Background: the legs of a walking sculpture are plywood forks with plywood links turning between their cheeks. Five joints in each leg need an axle of their own.

- Passes through 4.1 mm holes in two 6 mm cheeks, whose outer faces are 26 mm apart; glue lines may add a few tenths.
- A link at least 4 mm thick turns on it, loaded with up to 65 N.
- It must not squeeze the cheeks together, however firmly it is secured.
- No wood may rub on a thread.
- On one side a crank arm passes 4.2 mm from the cheek's outer face.
- A technician removes and refits it with hand tools, reaching in from both sides.
- Dark and discreet to the eye; dry room air.
- 60 a year.

To hold the cheeks without squeezing them, the pin itself must set the distance. It is a binding post: a smooth 4 mm shank, 26.5 mm under the head, half a millimetre more than the stack. An M2 x 6 screw with a washer seats on its far end.

Free-cutting steel turns, taps and broaches well, and blackening makes it discreet. With 65 N in the middle of a 20 mm span, bending is 65 x 20 / 4 / 6.3 = 52 MPa. The link presses with 65 / (4 x 4) = 4.1 MPa.

The thread is 6.2 mm deep for the 5.4 mm of screw that enters, and leaves a 1 mm wall. It lies inside the shank, so wood meets only the smooth outside.

The domed head is 5.5 mm across and 1.5 high, low enough for the side where the crank arm passes. A 2 mm hexagon socket, 1.6 deep, lets a key hold the pin while the screw turns.

The model, in OpenSCAD:

```openscad
// Pivot pin. A binding post with a button head, on which a key holds it while its one screw is tightened or undone. It is tapped at z = 0

$fn = 96;
eps = 0.01;

PLY = 6.0; // the sheets in hand, as measured
THIN_PLY = 4.0;
PIVOT_D = 4;
PIVOT_CHAMFER = 0.2;
PIVOT_HEAD_D = 5.5;
PIVOT_HEAD_HEIGHT = 1.5;
PIVOT_HEAD_RIM = 0.5;
PIVOT_HEAD_TOP_D = 3;
PIVOT_HEAD_DOME = 3;
PIVOT_KEY = 2; // hexagon socket in the head, with chip room under it
PIVOT_KEY_DEPTH = 1.6;
PIVOT_KEY_DRILLED = 2.2;
PIVOT_SCREW_D = 2;
PIVOT_TAPPED = 6.2;
PIVOT_DRILLED = 7.5;
PIVOT_PLAY = 0.5; // a pin is longer than the five layers by this, for their glue lines and the scatter within a sheet
CORE_WIDTH = PLY + 2 * THIN_PLY; // the fork for a thigh or shin, which is two thick layers wide
LEG_WIDTH = CORE_WIDTH + 2 * PLY;
PIVOT_LENGTH = LEG_WIDTH + PIVOT_PLAY; // under the head
M2_PITCH = 0.4;

function drill_point(diameter) = diameter / 2 / tan(59);

// points between a and b on an arc of radius r that bulges to the right of the way from a to b
function arc_between(a, b, r, steps = 16) =
    let (
        chord = b - a,
        l = norm(chord),
        out = [chord[1], -chord[0]] / l,
        c = (a + b) / 2 - out * sqrt(r * r - l * l / 4),
        from = atan2(a[1] - c[1], a[0] - c[0]),
        sweep = 2 * asin(l / 2 / r)
    )
    [for (i = [1 : steps - 1]) c + r * [cos(from + sweep * i / steps), sin(from + sweep * i / steps)]];

top = PIVOT_LENGTH + PIVOT_HEAD_HEIGHT;
core = PIVOT_SCREW_D - M2_PITCH;
rim = [PIVOT_HEAD_D / 2, PIVOT_LENGTH + PIVOT_HEAD_RIM];
crown = [PIVOT_HEAD_TOP_D / 2, top];

module blank() {
    rotate_extrude()
        polygon(concat(
            [
                [0, 0],
                [PIVOT_D / 2 - PIVOT_CHAMFER, 0],
                [PIVOT_D / 2, PIVOT_CHAMFER],
                [PIVOT_D / 2, PIVOT_LENGTH],
                [PIVOT_HEAD_D / 2, PIVOT_LENGTH],
                rim
            ],
            arc_between(rim, crown, PIVOT_HEAD_DOME),
            [crown, [0, top]]
        ));
}

// drilled down from z = 0, with the cone of the drill's point under the full depth
module drilled(d, depth) {
    rotate_extrude()
        polygon([
            [0, -depth - drill_point(d)],
            [d / 2, -depth],
            [d / 2, eps],
            [0, eps]
        ]);
}

module pin() {
    difference() {
        blank();

        translate([0, 0, -eps])
            cylinder(d = PIVOT_SCREW_D, h = PIVOT_TAPPED + eps);
        rotate([180, 0, 0])
            drilled(core, PIVOT_DRILLED);

        // half a facet round, so that the bore stays within the flats of the key
        translate([0, 0, top])
            rotate([0, 0, 180 / $fn])
                drilled(PIVOT_KEY, PIVOT_KEY_DRILLED);
        translate([0, 0, top - PIVOT_KEY_DEPTH])
            cylinder(r = PIVOT_KEY / 2 / cos(30), h = PIVOT_KEY_DEPTH + 2 * eps, $fn = 6);
    }
}

pin();
```
